This plate carries the servo motor above a vertical ball screw that lifts laser optics, and it ends the slide's upward travel. Measured from the screw's axis, it stands on top of a column 176 mm wide that reaches from 6 to 36 mm behind the axis; a channel 70 mm wide and 16 mm deep runs down the column's front. The motor has a 60 mm flange, a 50 mm pilot and four M4 screws on a 70 mm circle. A 30 mm coupling turns just below the plate. The slide meets a rubber buffer with an M4 stud 60 mm to the side and 30 mm ahead, pressing up with 1430 N at rated motor torque and 4300 N at peak. A hood leaves 200 mm of width and 55 mm ahead. We build 40 a year.

The motor must sit square and central on the screw, so the plate is milled from 15 mm 6061-T6 tooling plate, with the pilot bore and all holes cut from one side.

The 50 mm bore goes right through, centring the motor and letting its shaft reach the coupling. The plate is 176 mm wide like the column, and its front edge lies 41 mm ahead, 11 mm past the buffer's centre.

Four M6 screws, 50 and 70 mm to either side, miss the channel and enter the column's full thickness; the buffer lies midway before one pair. Their 6.6 mm holes let the plate shift 0.3 mm each way, so its bore is set true to the ball screw with a dial gauge before they are tightened and the motor goes on. The buffer levers against them about the rear edge, and the outermost one takes 53% of the pull. At peak torque that is 4300 × 66 / 15 × 0.534 = 10.1 kN, and an M6 of class 8.8 bears 11.6 kN. The plate itself bends most across that pair, 51 mm behind the buffer, where two 11 mm counterbores narrow it: 4300 × 51 / ((63 − 2 × 11) × 15² / 6) = 143 MPa, and 6061-T6 yields at about 240 MPa.

A single screw on each side, 50 mm out, would hold the rated torque with 6.9 kN, but at peak torque the nearer one would see 20.8 kN. Limiting the drive to its rated torque would spare it only while that setting stands, and a replaced drive may come without it. A limit near the upper end alone would fail when the drive has lost its position, which is just when the slide runs into the buffer. The column's designer is therefore asked for two more M6 threads in its top, 70 mm to either side, in line with those at 50 mm and 15 mm deep.

CAD program (CadQuery, mm):

```python
"""Motor plate."""

import cadquery as cq

CLEAR = {3: 3.4, 4: 4.5, 5: 5.5, 6: 6.6, 8: 9, 10: 11}  # ISO 273 medium
SINK = {4: 8, 5: 10, 6: 11, 8: 15}  # counterbores for ISO 4762 heads
LEAD_IN = 0.5
BLOCK_20 = (30, 44, 77.5, 36, 32)
BLOCK_15 = (28, 34, 61.4, 26, 26)
SERVO_400 = (60, 50, 70, 14, 30, 130, 4)  # with brake
BEAM_Y = 745
CARRIAGE_W = 176
BACK_Y = BEAM_Y - BLOCK_20[0]
COLUMN_T = 30
COLUMN_FACE = BACK_Y - COLUMN_T
SLIDE_Y = COLUMN_FACE - BLOCK_15[0]
SLIDE = (196, 335, 16)
SCREW_Y = SLIDE_Y + 22
MOTOR_PLATE_T, MOTOR_PLATE_FRONT, MOTOR_PLATE_SCREWS, Z_BUFFER_X = 15, 41, (50, 70), 60  # two screws a side hold the buffer's push at peak torque


def corners(x, y, about=(0, 0)):
    return [(about[0] + i * x, about[1] + j * y) for i in (-1, 1) for j in (-1, 1)]


def diagonal(circle):
    """Four holes on a bolt circle, at 45 degrees."""
    return corners(circle / 8 ** 0.5, circle / 8 ** 0.5)


Z_STOP_Y = SLIDE_Y - SLIDE[2] / 2 - SCREW_Y

t, back = MOTOR_PLATE_T, BACK_Y - SCREW_Y
plate = (
    cq.Workplane("XY")
    .center(0, (back - MOTOR_PLATE_FRONT) / 2)
    .rect(CARRIAGE_W, back + MOTOR_PLATE_FRONT)
    .extrude(t)
    .edges("|Z")
    .fillet(3)
    .faces(">Z")
    .workplane(origin=(0, 0, t))
    .cskHole(SERVO_400[1], SERVO_400[1] + 2 * LEAD_IN, 90)  # 60 mm servo flange
    .pushPoints(diagonal(SERVO_400[2]) + [(Z_BUFFER_X, Z_STOP_Y)])
    .hole(4)
    .pushPoints([(s * x, back - COLUMN_T / 2) for s in (-1, 1) for x in MOTOR_PLATE_SCREWS])
    .cboreHole(CLEAR[6], SINK[6], 7)
)

result = plate
```
